Pupils open this cover by hand to change the two cells in a robot car's battery box, 3,000 boxes a year. Taking the centre of the box's underside as datum, with y along the cells, the 41 mm wide tray meets the cover at z = 12.5 from y = −45 to a far wall at y = 42.5. That wall has a slot of 8.4 × 1.5 at z = 19.7, and at the other end a peg of 2.6 × 1.4 at z = 11.2 points outward from y = −42.5 to −44.9. Round this peg the tray's end wall is cut away from the seam down to z = 8.2: 1.2 mm deep from x = −16 to 12, and right back to the peg's root over a width of 5.4 mm. Lugs on the tray reach x = ±19.1 near y = −33, just above the seam. The cells' tops lie at z = 19.8, and a switch whose top is at z = 13.6, x = 8.2, has to be kept down in its open pocket. The cover must stay on when the car is knocked, and bear a 30 N push.

Peg and slot both lie along y, so the lid slides shut and is then held down at both ends by solid plastic. It is moulded in ABS with 1.2 mm walls, parted at its rim; one slide forms the catch and its eye.

A sleeve behind the catch makes the eye 2.4 mm long, so it covers 2.3 mm of the peg. The tongue enters the far wall by 2.2 mm. Both fit with 0.15 mm of play above and below.

Only sliding back remains to be stopped. Ridges inside the skirts reach x = ±18.8 and spring 0.3 mm over the tray's lugs, with a 25° ramp for closing and a steeper 35° one for opening. The click forces need testing.

The roof's underside is 0.5 mm above the cells, which take over under a hard push. A rib hangs to 0.2 mm above the switch. A grooved arrow gives the thumb grip and shows the way to open.

The part in build123d (millimetres):

```python
"""Battery lid."""

from math import radians, tan
from build123d import *

BOX_L = 90
BOX_W = 41
BOX_H = 21.5
BOX_SEAM = 12.5
BOX_R = 3
BOX_WALL = 1.2
BOX_SPRING_WALL = 2.6
BOX_DRAFT = 0.7
RIB_DRAFT = 0.5
RECESS_DEPTH = 1.2
CATCH_W, CATCH_H, CATCH_R, CATCH_PEG, CATCH_Z = 7, 3.9, 1, (2.6, 1.4), 11.2
SLEEVE_W, SLEEVE_L = 5, 2.4  # behind the catch, it lengthens the eye
TONGUE_W, TONGUE_T, TONGUE_ROOT = 8, 1.2, 2
LID_PLAY, LID_LEAD = 0.15, 0.4  # round peg and tongue, and their chamfer
CLICK_H = 0.5
CLICK_BITE = 0.3
CLICK_CREST = 0.2
CLICK_RAMPS = (35, 25)
ARROW_Y, ARROW_R, ARROW_GROOVES, ARROW_PITCH = 32, 3.5, 4, 1.3
CELL_ROOM = 72  # from a pip to the foot of a spring: for standard 18650 cells of 65 to 70, with flat or button tops
BULKHEAD_T = 1.8
FIT_PLAY = 0.2
MARK_DEPTH = 0.2
CONTACT_T = 0.5
CONTACT_PIP_H = 1.2
SWITCH_X = 8.2
SWITCH_Z = 10.3
SWITCH_BODY = (12.7, 6.35, 6.6)
SWITCH_PINS = 4.7
BOX_ROOF = BOX_H - BOX_WALL
FAR_WALL_Y = BOX_L / 2 - BOX_SPRING_WALL
BULKHEAD_Y = FAR_WALL_Y - 2 * CONTACT_T - CONTACT_PIP_H - CELL_ROOM  # its face toward the cells
LID_END = FAR_WALL_Y + 0.05
PEG_ROOT = -BOX_L / 2 + SLEEVE_L + 0.1
SWITCH_Y = PEG_ROOT + FIT_PLAY  # its front face
LUG_LEAN = (BOX_SEAM - BOX_WALL) * tan(radians(RIB_DRAFT))
LUG_YS = (BULKHEAD_Y - BULKHEAD_T + LUG_LEAN, BULKHEAD_Y - LUG_LEAN)  # the bulkhead's faces at the seam
OPENING_SLOPE, CLOSING_SLOPE = (tan(radians(ramp)) for ramp in CLICK_RAMPS)
LUG_RAMP = (LUG_YS[1] - LUG_YS[0] - CLICK_CREST) / (1 / OPENING_SLOPE + 1 / CLOSING_SLOPE)  # height of both ramps


def drafted_box(x, ys, start, height, radius, draft=BOX_DRAFT):
    """x to each side and over ys at z = start; it narrows toward start + height, where its long edges are rounded."""
    with BuildPart() as box:
        with BuildSketch(Plane.XY.offset(start)):
            with Locations((0, ys[0])):
                Rectangle(2 * x, ys[1] - ys[0], align=(Align.CENTER, Align.MIN))
        extrude(amount=abs(height), dir=(0, 0, height), taper=draft)
        if radius:
            fillet(box.edges().filter_by(Axis.Y).group_by(Axis.Z)[-1 if height > 0 else 0], radius)
    return box.part


def nose(width, thickness, length):
    """A peg or tongue from y = 0 to +y, with a lead-in at its tip."""
    with BuildPart() as peg:
        Box(width, length, thickness, align=(Align.CENTER, Align.MIN, Align.CENTER))
        chamfer(peg.faces().sort_by(Axis.Y)[-1].edges(), LID_LEAD)
    return peg.part


near, inner = -BOX_L / 2, BOX_W / 2 - BOX_WALL
peg_w, peg_t = CATCH_PEG
with BuildPart() as lid:
    add(drafted_box(BOX_W / 2, (near, LID_END), BOX_SEAM, BOX_H - BOX_SEAM, BOX_R))
    add(drafted_box(inner, (near + BOX_WALL, LID_END + 1), BOX_SEAM, BOX_ROOF - BOX_SEAM, BOX_R - BOX_WALL), mode=Mode.SUBTRACT)
    with Locations((0, near, BOX_SEAM)):  # catch, whose eye slides over the tray's peg
        Box(CATCH_W, RECESS_DEPTH - LID_PLAY, CATCH_H, align=(Align.CENTER, Align.MIN, Align.MAX))
    fillet(lid.edges().filter_by(Axis.Y).group_by(Axis.Z)[0], CATCH_R)
    with BuildSketch(Plane.XY.offset(BOX_SEAM - CATCH_H)):  # its sleeve, which runs up to the roof
        with Locations((0, near + BOX_WALL / 2)):
            Rectangle(SLEEVE_W - 0.1, SLEEVE_L - BOX_WALL / 2, align=(Align.CENTER, Align.MIN))
    extrude(amount=BOX_ROOF - BOX_SEAM + CATCH_H, taper=-RIB_DRAFT)
    with Locations((0, near, CATCH_Z)):
        Box(peg_w + 2 * LID_PLAY, 3 * SLEEVE_L, peg_t + 2 * LID_PLAY, mode=Mode.SUBTRACT)
    tongue_l = BOX_L / 2 - LID_PLAY - LID_END + TONGUE_ROOT  # through the whole far wall
    add(nose(TONGUE_W, TONGUE_T, tongue_l).moved(Pos(0, LID_END - TONGUE_ROOT, BOX_ROOF - TONGUE_T / 2)))
    with BuildSketch(Plane.XY.offset(BOX_SEAM)):  # ridges: once peg and tongue are in, they spread the skirts and click behind the tray's lugs
        crest, rise = LUG_YS[1] + (CLICK_BITE - LUG_RAMP) / OPENING_SLOPE + 0.03, CLICK_H + 0.1
        tip = inner - CLICK_H
        ridge = [(tip, crest), (tip + rise, crest - rise / OPENING_SLOPE), (tip + rise, crest + CLICK_CREST + rise / CLOSING_SLOPE), (tip, crest + CLICK_CREST)]
        for s in (-1, 1):
            Polygon(*[(s * x, y) for x, y in ridge[::s]], align=None)
    extrude(amount=BOX_ROOF - BOX_SEAM, taper=-RIB_DRAFT)
    with BuildSketch(Plane.XY.offset(BOX_ROOF)):  # rib that keeps the switch in its pocket
        with Locations((SWITCH_X - SWITCH_PINS / 2, near + BOX_WALL / 2)):
            Rectangle(BOX_WALL, SWITCH_Y + SWITCH_BODY[1] / 2 - near, align=(Align.CENTER, Align.MIN))
    extrude(amount=BOX_ROOF - SWITCH_Z - SWITCH_BODY[2] / 2 - FIT_PLAY, dir=(0, 0, -1), taper=BOX_DRAFT)
    with BuildSketch(Plane.XY.offset(BOX_H)):  # ribbed thumb grip, pointing the way that the lid opens
        with Locations((0, ARROW_Y)):
            RegularPolygon(ARROW_R, 3, rotation=-90)
        with Locations((0, ARROW_Y - ARROW_R / 4)):
            with GridLocations(0, ARROW_PITCH, 1, ARROW_GROOVES - 1):
                Rectangle(2 * ARROW_R, ARROW_PITCH / 3, mode=Mode.SUBTRACT)
    extrude(amount=-MARK_DEPTH, mode=Mode.SUBTRACT)

result = lid.part
```
